Thirty times a year a drone body needs a cover that shuts out spray and carries the battery. The body's rim is 92 x 222 mm with 7 mm corners, from y −137 to 85; six M3 threads lie at x ±38.5, y −118, −42 and 77, 1 mm below the rim in 6.8 mm seats, and the seal between is held at 2 mm. The pack, 88 x 130 x 24 mm and 360 g, is centred at y −58 under two 25 mm straps and presses down with 92 N in a hard landing; at y 29 sit a camera (x 0, body 19 x 19 mm, two M2 32 mm apart, its flange held 1 mm up on a seal), a lamp (x 27, two M2 25 mm apart, a 5.5 mm wire bush at y 23.5) and a 12 mm stop button (x −29, bezel 17.5 mm, cap 5.5 mm high) that must not be pressed by accident.

A shallow tray printed in PA12, rails up, takes the rails, collar and bosses in one piece without a tool. It is 11 mm deep with 1.2 mm walls.

The pack rests on two rails 110 mm long and 4 mm high. Slots of 26 x 2 mm let the straps pass under it. Three cross ribs stand below the rails and run into both side walls, trimmed to stay inside the lid's rounded edge. Shared evenly, the landing puts 15 N on each rib end, 19 mm from the wall: 290 N mm / 12.8 mm³ = 23 MPa. The middle rib also meets two screw bosses, which stand on the body. The front and rear ribs have only the walls to rest on. If they stopped where the edge's rounding begins, 3.8 mm short of the walls, the 1.2 mm skin would carry the load there alone: over a strip some 9 mm wide, 15 N x 5 mm / 2.16 mm³ = 35 MPa, half as much again.

At each screw a 6.2 mm pilot reaches 3 mm down into the body's seat. It locates the lid and stops it at the 2 mm seal gap. The screw heads bear on seats 8 mm below the surface, so that 10 mm screws reach the body's threads. Their holes open inside the seal, so the screws need a sealing coat under the head.

A collar 6.5 mm high rings the stop button and stands 1 mm above its cap. A flat hand or a strap doesn't press it, while a finger does. A 4 mm slot drains the collar.

The part in CadQuery (millimetres):

```python
"""Lid. x and y are the brief's; the body's rim lies at z = 170."""

import cadquery as cq

SIDES = (1, -1)
M3_CLEAR = 3.4
M2_INSERT = (3, 4.5)  # diameter and depth of the hole
BOSS_D = 8
PLAY = 0.3  # a side, between sintered pieces
LEAD_IN = 0.4
SEAL_T = 1
HALF_W = 46
NOSE = 85
TAIL = -137
RIM = 170
WALL = 1.2
PLAN_R = 7
RIM_W = 4
RIM_T = 2
GASKET_T = 2
LID_BOTTOM, LID_TOP, LID_R = RIM + GASKET_T, 183, 5
LID_SCREW_X, LID_SCREW_Y, LID_SCREW_SEAT = 38.5, (-118, -42, 77), 175
PILOT_D, PILOT_H = 6.2, 1
CROWN_Y, CROWN_LAMP_X, STOP_X = 29, 27, -29
STOP_D = 12
STOP_SEAT_T = 2.4
COLLAR_D, COLLAR_BORE, COLLAR_H = 22, 19, 6.5
RAIL, RAIL_R, RAIL_H, RAIL_X, RAIL_Y = (6, 110), 2, 4, 27, -53
STRAP_Y = (-83, -18)
STRAP_SLOT = (26, 2)
LAMP_HOLES = 25
LAMP_WIRE_V = -5.5
LAMP_WIRE_D = 5.5
SOLE_T = 2.4
CAMERA_BODY = (19, 19, 10)
CAMERA_HOLES = 32
CAMERA_STOP_D = 6


def level(z, x=0, y=0):
    """A horizontal workplane at a height."""
    return cq.Workplane("XY", origin=(x, y, z))


def rods(points, d, z0, z1):
    """Upright cylinders between two heights."""
    return level(z0).pushPoints(points).circle(d / 2).extrude(z1 - z0)


def body(inset, z0, z1, top_r=0):
    """The body's outline from above, between two heights."""
    solid = (
        level(z0, 0, (NOSE + TAIL) / 2)
        .rect(2 * (HALF_W - inset), NOSE - TAIL - 2 * inset)
        .extrude(z1 - z0)
        .edges("|Z")
        .fillet(PLAN_R - inset)
    )
    return solid.faces(">Z").edges().fillet(top_r) if top_r else solid


# under the battery, from wall to wall and trimmed inside the rounded edge
ribs = (
    level(LID_TOP - 8)
    .pushPoints([(0, y) for y in (RAIL_Y - 50, LID_SCREW_Y[1], RAIL_Y + 50)])
    .rect(2 * HALF_W, WALL)
    .extrude(7)
    .intersect(body(WALL / 2, LID_BOTTOM, LID_TOP - WALL / 2, top_r=LID_R - WALL / 2))
)

lid = (
    body(0, LID_BOTTOM, LID_TOP, top_r=LID_R)
    .cut(body(WALL, LID_BOTTOM + RIM_T, LID_TOP - WALL, top_r=LID_R - WALL))
    .cut(body(RIM_W, LID_BOTTOM, LID_BOTTOM + RIM_T))
    .union(ribs)
)

# rails, with slots for the straps
straps = (
    level(LID_TOP)
    .pushPoints([(0, y) for y in STRAP_Y])
    .rect(2 * HALF_W, STRAP_SLOT[0])
    .extrude(STRAP_SLOT[1])
)
rails = (
    level(LID_TOP)
    .pushPoints([(i * RAIL_X, RAIL_Y) for i in SIDES])
    .rect(*RAIL)
    .extrude(RAIL_H)
    .edges("|Z")
    .fillet(RAIL_R)
    .cut(straps)
)
lid = lid.union(rails)

# screw bosses, with pilots
screws = [(i * LID_SCREW_X, y) for i in SIDES for y in LID_SCREW_Y]
lid = (
    lid.union(rods(screws, BOSS_D + 1, LID_BOTTOM, LID_TOP - 1))
    .union(rods(screws, PILOT_D, RIM - PILOT_H, LID_BOTTOM))
    .cut(rods(screws, 6.2, LID_SCREW_SEAT, LID_SCREW_SEAT + 12))
    .cut(rods(screws, M3_CLEAR, RIM - PILOT_H, LID_SCREW_SEAT))
)

# the camera's opening, and two blind bosses that stop the flange on its gasket
camera_opening = level(LID_TOP, 0, CROWN_Y).box(
    CAMERA_BODY[0] + 2 * PLAY, CAMERA_BODY[1] + 2 * PLAY, 2 * WALL
)
camera_screws = [(0, CROWN_Y + v * CAMERA_HOLES / 2) for v in SIDES]
camera_top = LID_TOP + SEAL_T
lid = (
    lid.cut(camera_opening)
    .union(rods(camera_screws, CAMERA_STOP_D, camera_top - M2_INSERT[1] - 1, camera_top))
    .cut(rods(camera_screws, M2_INSERT[0], camera_top - M2_INSERT[1], camera_top))
)

# the lamp's seat
lamp_screws = [(CROWN_LAMP_X, CROWN_Y + v * LAMP_HOLES / 2) for v in SIDES]
lid = (
    lid.cut(rods([(CROWN_LAMP_X, CROWN_Y + LAMP_WIRE_V)], LAMP_WIRE_D, LID_TOP - SOLE_T, LID_TOP))
    .union(rods(lamp_screws, 6, LID_TOP - M2_INSERT[1] - 1, LID_TOP))
    .cut(rods(lamp_screws, M2_INSERT[0], LID_TOP - M2_INSERT[1], LID_TOP))
)

# the stop button's seat and guard collar, with a drain
drain = (
    level(LID_TOP, STOP_X, CROWN_Y)
    .center(0, -(COLLAR_D / 2 + 1) / 2)
    .rect(4, COLLAR_D / 2 + 1)
    .extrude(COLLAR_H)
)
collar = (
    level(LID_TOP, STOP_X, CROWN_Y)
    .circle(COLLAR_D / 2)
    .circle(COLLAR_BORE / 2)
    .extrude(COLLAR_H)
    .faces(">Z")
    .edges(cq.selectors.RadiusNthSelector(0))
    .chamfer(LEAD_IN)
    .cut(drain)
)
stop = [(STOP_X, CROWN_Y)]
lid = (
    lid.union(rods(stop, COLLAR_D, LID_TOP - STOP_SEAT_T, LID_TOP))
    .union(collar)
    .cut(rods(stop, STOP_D + 2 * PLAY, LID_TOP - STOP_SEAT_T, LID_TOP))
)

result = lid
```
